Three knuckles of a prosthetic hand each need a hinge pin; with five hands a year that makes 15.

The finger's tongue, 9.4 mm wide with a 3.2 mm hole, and a sheave with a 3.1 mm bore turn on the pin. It is held in a printed plastic fork with a 10 mm gap and reamed 2.95 mm holes. Two of the forks are 19.2 mm wide overall, the third 18.4 mm, and the same pin should serve all three without standing out.

At the two wider forks the next finger's fork is 0.8 mm beyond the far side, so nobody can drive the pin out from behind. Yet fingers do get replaced, and the pin must come out the way it went in.

A 50 N blow on the fingertip puts about 600 N across the pin, shared by the two cheeks. The hand isn't sealed, and damp can get in.

Removal decides the design. The outer end has an M1.6 thread, 3.5 mm deep, so a screw can draw the pin out of its seat. A straight knurl at the same end keeps it from turning in the plastic.

It is made from ground 3 mm bar, which needs no further work on the running surface and presses into the 2.95 mm holes. The steel is 17-4 PH stainless, bought already aged to condition H1150, which resists damp and can still be cut with so small a tap. Both ends have 0.3 mm chamfers to start it in the holes.

At 18 mm long it stays 0.2 mm inside the narrowest fork at each end.

The 1.25 mm tapping hole goes 4.5 mm deep and so just crosses the plane between cheek and tongue. There 5.8 mm² is left, and half of the 600 N gives 51 MPa in shear, well within the steel's strength.

Bending is worse, and it decides the steel. Each cheek bears on the pin 7 mm from the pin's middle, and the tongue, beside the sheave's 2.4 mm slot, at 2.95 mm. So 300 N on a lever of 4.05 mm gives 1215 N mm, or about 460 MPa in a 3 mm pin. Type 303 is easier to cut, but yields at about 240 MPa annealed and 400 MPa cold-drawn, so the blow could leave the pin bent and hard to draw out. 17-4 PH in condition H1150 yields at 725 MPa, about 1.6 times the stress, and so the pin stays straight.

The model, in build123d:

```python
"""Knuckle pin, of 17-4 PH stainless steel in condition H1150. The straight knurl at its threaded end isn't drawn."""

from build123d import *

PIN = 3
KNUCKLE_PIN_L = 18
PULLER, PULLER_L, PULLER_DRILL, PULLER_DRILL_L = 1.6, 3.5, 1.25, 4.5  # thread for the screw that draws a pin out of a blind seat
SMALL_CHAMFER = 0.3
Z = Vector(0, 0, 1)
CUT = Mode.SUBTRACT


def boss(at, way, d, length, mode=Mode.ADD):
    with Locations(Plane(at, z_dir=way)):
        Cylinder(d / 2, length, align=(Align.CENTER, Align.CENTER, Align.MIN), mode=mode)


def bore(at, way, d, depth, lead=0.0):
    """A hole from a point along a direction, with a lead-in chamfer if asked."""
    boss(at, way, d, depth, CUT)
    if lead:
        with Locations(Plane(at, z_dir=way)):
            Cone(d / 2 + lead, d / 2, lead, align=(Align.CENTER, Align.CENTER, Align.MIN), mode=CUT)


length = KNUCKLE_PIN_L

with BuildPart() as pin:
    boss((0, 0, 0), Z, PIN, length)
    chamfer(pin.edges().filter_by(GeomType.CIRCLE), SMALL_CHAMFER)
    bore((0, 0, length), -Z, PULLER, PULLER_L)
    bore((0, 0, length), -Z, PULLER_DRILL, PULLER_DRILL_L)

result = pin.part
```
